- Left thigh of a 1.34 kg walking robot: joins hip to knee, 58 mm below, and houses the knee servo. Five a year.
- Datum: hip pitch axis; x outward, y backward, z up.
- Hip: servo horn face at x = 20.8, M2 on a 12 mm circle, centre screw M3, stall 1.5 N m. Opposite, a 4 mm sleeve whose bush needs a 5.5 housing; inner face x = -20.8.
- Knee servo's holder: tapped M2. Its side lies at x = -20.8, screws at (y, z) = (-3, -27) and (8, -20). Its front is at y = -13.8, screws at x -11.5 and -2.5, z -29.
- Shin: its cheeks have round ears of 9 mm radius about the knee, almost in the plane of the thigh's. Its rear edge leaves the ear toward a point 16 behind and 27 below the knee. The knee bends 110°.
- Legs stand 68 mm apart.

Two cheeks and a front wall in one folded piece carry the load from horn to knee and enclose the servo. The sheet is 1.2 mm 5052-H32. At stall each horn screw pushes with 1.5 N m / (4 x 6 mm) = 63 N, which is 26 MPa on the hole, and no thread is needed here because the holder is tapped.

The shell is 44 mm wide. The shin's ears need the same space, so each cheek has a hollow of 10.2 mm radius round the knee, 1.2 mm clear of the ear. The cheek's rear edge runs into the hollow about 3 mm behind the knee's axis; further back it would meet the shin's rear edge when the knee is fully bent.

The front stands 3 mm off the holder, on spacers pressed into 3 mm holes. A flap above and a short lip below bend back from it. The bends at the sides stop 1.5 mm short of those creases, so the folds don't tear into each other.

The model, in CadQuery:

```python
"""Left thigh shell."""

import math
import cadquery as cq

B = 2  # frames, clamps and all that is tapped: one diameter of M2 thread, tightened to 0.15 N m
T = 1.2  # limb shells and light brackets
CORNER_R = 1  # on free corners that a hand meets
BEND_B = 2 * B
BEND_T = 2 * T
RELIEF = 1.5  # a bend stops this far short of the next one
CLEAR = 2.4
HORN_HOLE = 2.2
CENTRE_PLAY = 0.2  # round a horn's centre screw
SPACER_L = 3
SPACER_HOLE = 3
RAIL_W = 2.3
HORN_PCD = 12
SERVO_W = 15
SERVO_SCREW = 3  # the horn's centre screw
BUSH_D = 5.5
LEG_W = 44
HALF = LEG_W / 2
HORN_X = HALF - T  # a fork's inner faces
WEB = SERVO_W / 2 + RAIL_W + BEND_B  # servo's axis to the outside of its clamp's web
THIGH_L = 58
CUT_OUT = 10.2  # radius of a cheek's hollow round the next link's ear
SHIN_FRONT = WEB + T
THIGH_FRONT = SHIN_FRONT + SPACER_L
THIGH_CREASE, THIGH_FLAP, THIGH_FLAP_ANGLE = 22, 13, 15
THIGH_FOOT, THIGH_LIP, THIGH_LIP_ANGLE = 51, 4.2, 35
THIGH_TIP = (2, -50)  # (y, z) where a cheek's rear edge runs into its hollow, clear of the shin's rear edge when the knee is fully bent
KNEE_SIDE, KNEE_FRONT = [(-3, 31), (8, 38)], [(-11.5, 29), (-2.5, 29)]  # screws (y, z) and (x, z), from the knee
Z = cq.Vector(0, 0, 1)


def sin(angle):
    return math.sin(math.radians(angle))


def cos(angle):
    return math.cos(math.radians(angle))


def side(x):
    """Sketches in (y, z); extrudes toward +x."""
    return cq.Workplane("YZ").workplane(offset=x)


def front(y):
    """Sketches in (x, z); extrudes toward -y."""
    return cq.Workplane("XZ").workplane(offset=-y)


def level(z):
    """Sketches in (x, y); extrudes upward."""
    return cq.Workplane("XY").workplane(offset=z)


def outline(sketch, corners):
    """A polygon of corners (u, v), or (u, v, radius) where they are rounded."""
    points = [cq.Vector(c[0], c[1]) for c in corners]
    last = None
    for k, (p, corner) in enumerate(zip(points, corners)):
        radius = corner[2] if len(corner) > 2 else 0
        a = (points[k - 1] - p).normalized()
        b = (points[(k + 1) % len(points)] - p).normalized()
        half = a.getAngle(b) / 2
        back = radius / math.tan(half)
        start, end = p + a * back, p + b * back
        if last is None:
            sketch = sketch.moveTo(start.x, start.y)
        elif (start - last).Length > 1e-6:
            sketch = sketch.lineTo(start.x, start.y)
        if radius:
            middle = p + (a + b).normalized() * (radius / math.sin(half) - radius)
            sketch = sketch.threePointArc((middle.x, middle.y), (end.x, end.y))
        last = end
    return sketch.close()


def section(sketch, path, t=T):
    """The section of bent sheet: path is one of its faces, and the metal lies to the left of it."""
    points = [cq.Vector(*p) for p in path]
    ways = [(b - a).normalized() for a, b in zip(points, points[1:])]
    radii = [0, *[t] * (len(path) - 2), 0]
    near, far = [], []
    for p, a, b, r in zip(points, [ways[0], *ways], [*ways, ways[-1]], radii):
        q = p + Z.cross(a + b) * (t / (1 + a.dot(b)))
        outer = a.cross(b).z > 0
        near.append((p.x, p.y, r and r + t * outer))
        far.append((q.x, q.y, r and r + t * (not outer)))
    return outline(sketch, near + far[::-1])


def pins(plane, points, d):
    """What holes of diameter d take out of the sheet."""
    return plane.pushPoints(points).circle(d / 2).extrude(T)


edge, top, foot = BEND_T - THIGH_FRONT, -THIGH_CREASE - RELIEF, RELIEF - THIGH_FOOT

wrap = section(
    level(foot),
    [(-HALF, edge), (-HALF, -THIGH_FRONT), (HALF, -THIGH_FRONT), (HALF, edge)],
).extrude(top - foot)

# the front, with its flap above and its lip below
panel = section(
    side(BEND_T - HALF),
    [
        (THIGH_FLAP * sin(THIGH_FLAP_ANGLE) - THIGH_FRONT, THIGH_FLAP * cos(THIGH_FLAP_ANGLE) - THIGH_CREASE),
        (-THIGH_FRONT, -THIGH_CREASE),
        (-THIGH_FRONT, -THIGH_FOOT),
        (THIGH_LIP * sin(THIGH_LIP_ANGLE) - THIGH_FRONT, -THIGH_LIP * cos(THIGH_LIP_ANGLE) - THIGH_FOOT),
    ],
).extrude(LEG_W - 2 * BEND_T)
panel = panel.faces("<Z or >Z").edges("not |X").fillet(CORNER_R)


def cheek(x):
    """A cheek without its screw holes."""
    corners = [(edge, foot), (edge, top), (-13, -1, 30), (-6, 12, 10), (17, 12, 10), (19, -14, 30), THIGH_TIP, (-4, -53), (-12, -51.5, 1)]
    return outline(side(x), corners).extrude(T).cut(pins(side(x), [(0, -THIGH_L)], 2 * CUT_OUT))


# the outer cheek goes on a horn, the inner one takes the bush and the clamp's screws
outer_cheek = (
    cheek(HORN_X)
    .cut(pins(side(HORN_X), [(0, 0)], SERVO_SCREW + CENTRE_PLAY))
    .cut(side(HORN_X).polarArray(HORN_PCD / 2, 45, 360, 4).circle(HORN_HOLE / 2).extrude(T))
)
inner_cheek = (
    cheek(-HALF)
    .cut(pins(side(-HALF), [(0, 0)], BUSH_D))
    .cut(pins(side(-HALF), [(y, z - THIGH_L) for y, z in KNEE_SIDE], CLEAR))
)

thigh = (
    wrap.union(panel)
    .union(outer_cheek)
    .union(inner_cheek)
    .cut(pins(front(T - THIGH_FRONT), [(x, z - THIGH_L) for x, z in KNEE_FRONT], SPACER_HOLE))
)

result = thigh
```
